- Closes the lower left flank of a patrol robot between the wheel cover and the front corner.
- Coordinates from the body's cross axis: x forward, y up; depth counts outward from the robot's middle.
- Backing: a flat arch at depth 301, with two posts, 15.9 mm across and 20 long, at (275, 27) and (385, 5). The posts are glued to the skirt's inside, and their screws are driven through the arch from inside the body.
- Wheel cover: radius 212 about (0, 35).
- Side panel above, face at depth 324; its edge runs 1 mm above a line through (0, 103) that falls 9 degrees toward the front.
- A rubber bumper fills the space ahead of x = 472 below y = -57. The body's lower edge is y = -63.
- It meets stones, spray, sunlight and the odd gatepost.
- Yearly need: 200.

Sunlight and 200 pieces a year point to black ASA, vacuum-formed from sheet; the part is too large and plain to earn an injection mould. A 3 mm skin over the two posts puts the face at depth 324, level with the side panel.

The tub's walls have 6 degrees of draft, its corners 11 mm rounds and its front edge 6 mm. It keeps 2 mm from the wheel cover, and its outer edge, at radius 468, stays about 7 mm behind the bumper.

Below a line that starts at (212, 3) and falls 12 degrees toward the front, the face leans in by 7 degrees, with a 12 mm round along the fold. The fold passes under both posts, so they meet flat sheet. The rim is sawn off level, 0.2 mm short of the arch, which leaves the posts to carry the skirt.

The model, in FreeCAD:

```python
"""Left front skirt.

Drawn as the right one, with x forward, and then mirrored: in the result x points to the rear, and the posts lie at x = -275 and -385. z is the depth.
"""

import math
import FreeCAD as App
import Part
from FreeCAD import Vector

WALL = 3  # formed ASA
DRUM_Z = 155
SKIRT_Z = 92  # lower edge of the body
EDGE_R = 6  # of formed corners
ARCH_Y = 301
FACE_Y = 324
SKIRT_R, SKIRT_DRAFT = 468, 6
SKIRT_SEAM_Z, SKIRT_SEAM_SLOPE = 258, 9  # at x = 0; it falls toward the front
SKIRT_CORNER_R = 11
SKIRT_FACET = (158, 12, 7)  # z at the wheel cover, fall toward the front, lean
DISC_Z = 190
DISC_R = 212
BOND = 0.1
FAR = 2000
X, Y, Z = Vector(1, 0, 0), Vector(0, 1, 0), Vector(0, 0, 1)


def cos(degrees):
    return math.cos(math.radians(degrees))


def tan(degrees):
    return math.tan(math.radians(degrees))


def on_side(x, z):
    """A place on the robot's side, seen from the body's cross axis; z is the height over the floor."""
    return x, z - DRUM_Z


def meet(point, direction, centre, radius):
    """The forward crossing of a line and a circle."""
    reach = (centre - point).dot(direction)
    away = (point + direction * reach - centre).Length
    return point + direction * (reach + math.sqrt(radius**2 - away**2))


def arc(start, end, centre, radius):
    """The shorter arc between two points of a circle."""
    middle = centre + ((start + end) * 0.5 - centre).normalize() * radius
    return Part.Arc(start, middle, end).toShape()


def skirt_outline(z, shrink):
    """The skirt's rounded outline at depth z, with every side moved in by shrink."""
    hub, disc = Vector(0, 0, 0), Vector(*on_side(0, DISC_Z), 0)
    slope = App.Rotation(Z, -SKIRT_SEAM_SLOPE)
    along, up, down = slope.multVec(X), slope.multVec(Y), Vector(0, -1, 0)

    # centres of the rounded corners
    lower = Vector(*on_side(0, SKIRT_Z + SKIRT_CORNER_R), 0)
    upper = Vector(*on_side(0, SKIRT_SEAM_Z), 0) - up * SKIRT_CORNER_R
    inner_r, outer_r = DISC_R + 2 + SKIRT_CORNER_R, SKIRT_R - SKIRT_CORNER_R
    a = meet(lower, X, disc, inner_r)
    b = meet(lower, X, hub, outer_r)
    c = meet(upper, along, hub, outer_r)
    d = meet(upper, along, disc, inner_r)

    radius = SKIRT_CORNER_R - shrink
    a1, a2 = a + (disc - a).normalize() * radius, a + down * radius
    b1, b2 = b + down * radius, b + (b - hub).normalize() * radius
    c1, c2 = c + (c - hub).normalize() * radius, c + up * radius
    d1, d2 = d + up * radius, d + (disc - d).normalize() * radius

    wire = Part.Wire([
        arc(a1, a2, a, radius),
        Part.LineSegment(a2, b1).toShape(),
        arc(b1, b2, b, radius),
        arc(b2, c1, hub, SKIRT_R - shrink),
        arc(c1, c2, c, radius),
        Part.LineSegment(c2, d1).toShape(),
        arc(d1, d2, d, radius),
        arc(d2, a1, disc, DISC_R + 2 + shrink),
    ])
    return wire.translated(Vector(0, 0, z))


def skirt_form(inset):
    shrink, top = inset / cos(SKIRT_DRAFT), FACE_Y - inset
    form = Part.makeLoft([
        skirt_outline(ARCH_Y, shrink),
        skirt_outline(top, shrink + (top - ARCH_Y) * tan(SKIRT_DRAFT)),
    ], True, True)

    # the lower edge leans in
    z, fall, lean = SKIRT_FACET
    facet = Part.makeBox(FAR, FAR, 50, Vector(-FAR / 2, -FAR / 2, -inset))
    facet.Placement = App.Placement(Vector(*on_side(DISC_R, z), FACE_Y), App.Rotation(Z, -fall) * App.Rotation(X, lean))
    form = form.cut(facet)
    lines = [e for e in form.Edges if isinstance(e.Curve, Part.Line) and abs(e.CenterOfMass.z - top) < 0.001]
    crease = min(lines, key=lambda e: e.CenterOfMass.y)
    form = form.makeFillet(2 * EDGE_R - inset, [crease])

    # rim of the front faces; all other faces reach down to ARCH_Y
    fronts = [e for f in form.Faces if f.BoundBox.ZMin > ARCH_Y + 5 for e in f.Edges]
    rim = [e for e in fronts if sum(e.isSame(other) for other in fronts) == 1]
    return form.makeFillet(EDGE_R - inset, rim)


def skirt():
    tub = skirt_form(0).cut(skirt_form(WALL))
    # it stands on its bosses, not on its sawn rim
    sawn = Part.makeBox(FAR, FAR, 10 + 2 * BOND, Vector(-FAR / 2, -FAR / 2, ARCH_Y - 10))
    return tub.cut(sawn)


piece = skirt()

result = piece.mirror(Vector(0, 0, 0), X)
Part.show(result)
```
